Could you take the air-bleed screw of our filter holder? It is worked by wet fingers, opens within one turn and sends air or water into a 4 mm bore hose.

Zero is the floor of its port, outward positive. In the floor is a 2.2 hole to the pressure side, 20 bar. The port is a smooth 5.5 bore to 6.8, then M7 x 0.5 from 8.5 to the mouth at 14. Just outside the mouth, a neighbouring hexagon's corners come within 6.2 of the axis.

It closes on a renewable soft washer, 4.8 outside, 1.5 hole, 0.8 thick, which must come out with the screw. A 3 x 1.5 O-ring should keep the thread dry. The whole screw comes out for washing and sees 134 °C steam and 180 °C dry heat. 2,000 a year, no grease.

A hollow screw does it all in one piece, turned from 316 bar. The tip is flat and solid, so steel backs the whole washer. A 1.5 stud with a 1.8 head holds the washer; the head stands 0.5 beyond it inside the 2.2 hole, and one turn of 0.5 pitch draws it back to the hole's mouth. At 150 N mm the thread presses with about 107 N, or 7.5 MPa on the washer.

Opened, fluid passes round the 4.8 tip into a 1 mm cross hole, up a blind 1.6 bore and out of the spout. The stem is 5.4, and its 3.1 groove squeezes the O-ring by 20%. The ring stays in the smooth bore for about 4.5 turns, then weeps as a warning; the thread ends at seven. Nothing else retains the screw.

The knurled grip is 11.5, which clears the hexagon's corners. The spout has two 5.2 barbs. The long blind bore is drilled from the spout end, in a jig.

The part in build123d (millimetres):

```python
"""Vent valve. Zero is the solid face that backs its gasket, the soft washer: 0.8 outward of the port's floor when closed; z points outward."""

from math import ceil, cos, pi, radians, sin, tan
from build123d import *

EDGE = 0.2  # break on edges that mate
PLAY = 0.1  # on the diameter of what slides in a sealed bore
KNURL_DEPTH = 0.3
VENT_D = 7
VENT_BORE = 5.5
VENT_DEPTH = 14
GRIP_D, GRIP_L, GRIP_GAP, GRIP_CHAMFER = 11.5, 7.5, 1, 0.6
SPOUT = dict(length=15, foot=4.2, root=3.7, crest=5.2, tip=3.5, first=4.6, pitch=4.8, land=0.7)
SPOUT_BLEND, SPOUT_CORNER = 3, 0.3
GASKET_T = 0.8
STUD_D, STUD_HEAD, STUD_POINT, STUD_L = 1.5, 1.8, 1.2, 1.3  # the gasket, a spare part, is pushed on over the head; the first closing presses it tight again
TIP_D, TIP_L, CROSS_D, CROSS_Z = 4.8, 2, 1, 1.1
GROOVE_D = 3.1
GROOVE_Z = 2.5
GROOVE_W = 2
STEM_THREAD_Z, NECK_D, NECK_L = 9.5, 6.1, 1.3
STEM_BORE, SPOUT_BORE, SPOUT_DEPTH, DRILL_POINT = 1.6, 2.5, 23.5, 118
STEM_D = VENT_BORE - PLAY
GRIP_Z = VENT_DEPTH - GASKET_T + GRIP_GAP
GRIP_KNURL = dict(d=GRIP_D, z0=GRIP_Z, z1=GRIP_Z + GRIP_L, starts=30, helix=45)
VALVE_L = GRIP_Z + GRIP_L + SPOUT["length"]


def outline(*corners):
    """Half section of a turned piece, from corners (diameter, z)."""
    return Polygon(*[(d / 2, z) for d, z in corners], align=None)


def at(sketch, *corners):
    """The vertices of a half section at corners (diameter, z)."""
    return [sketch.vertices().sort_by_distance((d / 2, z))[0] for d, z in corners]


def hose_tail(z0, length, foot, root, crest, tip, first, pitch, land):
    """Corners of a hose tail with two barbs, from its foot at z0: root, crest and end of the land of each, then the tip."""
    corners = [(foot, z0)]
    for z in (z0 + length - first - pitch, z0 + length - first):
        corners += [(root, z - (crest - root) / 2), (crest, z), (crest, z + land)]
    return corners + [(tip, z0 + length)]


def knurl(d, z0, z1, starts, helix):
    """What a diamond knurl takes from a band: a sleeve lined with the flanks of its pyramids."""
    rise = pi * d / starts / tan(radians(helix)) / 2
    rows = ceil((z1 - z0) / rise) + 2

    def node(i, j):  # points and roots alternate as on a chessboard
        r = d / 2 - (KNURL_DEPTH if (i + j) % 2 else 0.01)
        return r * cos(pi * i / starts), r * sin(pi * i / starts), z0 + (j - 1) * rise

    column = [Face(Wire.make_polygon([node(j % 2, j), node(j % 2 + i, j), node(j % 2, j + k)]))
              for j in range(rows + 1) for i in (-1, 1) for k in (-1, 1) if 0 <= j + k <= rows]
    rims = [Wire.make_circle(d, Plane.XY.offset(node(0, j)[2])) for j in (0, rows)]
    ends = [Face(rim, [Wire.make_polygon([node(i, j) for i in range(2 * starts)])]) for rim, j in zip(rims, (0, rows))]
    outside = Face.extrude(rims[0].edge(), (0, 0, rows * rise))
    return Solid(Shell([turn * flank for turn in PolarLocations(0, starts) for flank in column] + ends + [outside]))


knurled = True

spout, neck, slope = hose_tail(GRIP_Z + GRIP_L, **SPOUT), GRIP_Z - NECK_L, 0.5 / tan(radians(DRILL_POINT / 2))
with BuildPart() as valve:
    with BuildSketch(Plane.XZ) as half:
        outline((0, -STUD_L), (STUD_POINT, -STUD_L), (STUD_HEAD, -GASKET_T - EDGE), (STUD_HEAD, -GASKET_T), (STUD_D, -GASKET_T), (STUD_D, 0),
                (TIP_D, 0), (TIP_D, TIP_L - (STEM_D - TIP_D) / 2), (STEM_D, TIP_L),
                (STEM_D, GROOVE_Z), (GROOVE_D, GROOVE_Z), (GROOVE_D, GROOVE_Z + GROOVE_W), (STEM_D, GROOVE_Z + GROOVE_W),
                (STEM_D, STEM_THREAD_Z - (VENT_D - STEM_D) / 2), (VENT_D, STEM_THREAD_Z), (VENT_D, neck), (NECK_D, neck), (NECK_D, GRIP_Z),
                (GRIP_D, GRIP_Z), (GRIP_D, GRIP_Z + GRIP_L), *spout, (SPOUT_BORE, VALVE_L),
                (SPOUT_BORE, VALVE_L - SPOUT_DEPTH), (STEM_BORE, VALVE_L - SPOUT_DEPTH - (SPOUT_BORE - STEM_BORE) * slope),
                (STEM_BORE, CROSS_Z), (0, CROSS_Z - STEM_BORE * slope))
        chamfer(at(half, (GRIP_D, GRIP_Z), (GRIP_D, GRIP_Z + GRIP_L)), GRIP_CHAMFER)
        fillet(at(half, *spout[3::3]), SPOUT_BLEND)
        fillet(at(half, spout[0], *spout[1::3], *spout[2::3]), SPOUT_CORNER)
    revolve(axis=Axis.Z)
    with Locations((0, 0, CROSS_Z)):
        Cylinder(CROSS_D / 2, STEM_D, rotation=(0, 90, 0), mode=Mode.SUBTRACT)
    if knurled:
        add(knurl(**GRIP_KNURL), mode=Mode.SUBTRACT)

result = valve.part
```
